At a robot's elbow, a levelling rocker swings on a large crossed-roller bearing. This part holds the bearing's outer ring in the rocker.

Requirements:
- Bearing: 250 × 310 × 25. Its outer ring is 310 outside and about 274 inside at the face.
- The bearing stands 0.2 proud of the rocker's machined face, which is 360 across.
- The rocker has sixteen M6 threads on a 332 circle.
- The bearing's inner ring is held by a separate part 266 across, which turns against this one.
- The linkage tilts the bearing with up to 1 kN m, acceleration included.
- The bearing must be removable for repair.

A bearing of this kind runs true only if its ring is clamped evenly all round, so the part is a plain closed ring with many screws. It is turned from S235 hollow bar and drilled.

The bore is 296, so the ring laps the bearing by 7 mm all round and stays 15 mm clear of the part that turns inside it. The outside is 352, within the rocker's face, and leaves nearly 7 mm of metal outside the screw holes.

Because the bearing stands 0.2 proud, the ring presses on the bearing first. The screws pull 11 mm outside the bearing's edge, so they dish the ring, 13 mm thick as it is: at about 2.3 kN a screw its outer rim comes down on the rocker. That strains it to some 90 MPa, well within S235. Of any further pull a little under half reaches the bearing. With 9 kN a screw, the bearing gets over 5 kN from each, and more than 80 kN in all. The tilting moment is a couple of 1,000 / 0.31 = 3.2 kN across the rim, little for sixteen M6.

The model, in CadQuery:

```python
"""Outer clamp ring."""

import cadquery as cq

CLEAR = {6: 6.6}
RING_T, RING_SCREWS = 13, 16
bore, d = 296, 352
edge = 0.5
pcd = 332

# ring, every outer edge chamfered
result = (
    cq.Workplane("XY")
    .circle(d / 2)
    .circle(bore / 2)
    .extrude(RING_T)
    .edges("%CIRCLE")
    .chamfer(edge)
)

# ring screws
result = (
    result.faces(">Z")
    .workplane(origin=(0, 0, RING_T))
    .polarArray(pcd / 2, 180 / RING_SCREWS, 360, RING_SCREWS)
    .hole(CLEAR[6])
)
```
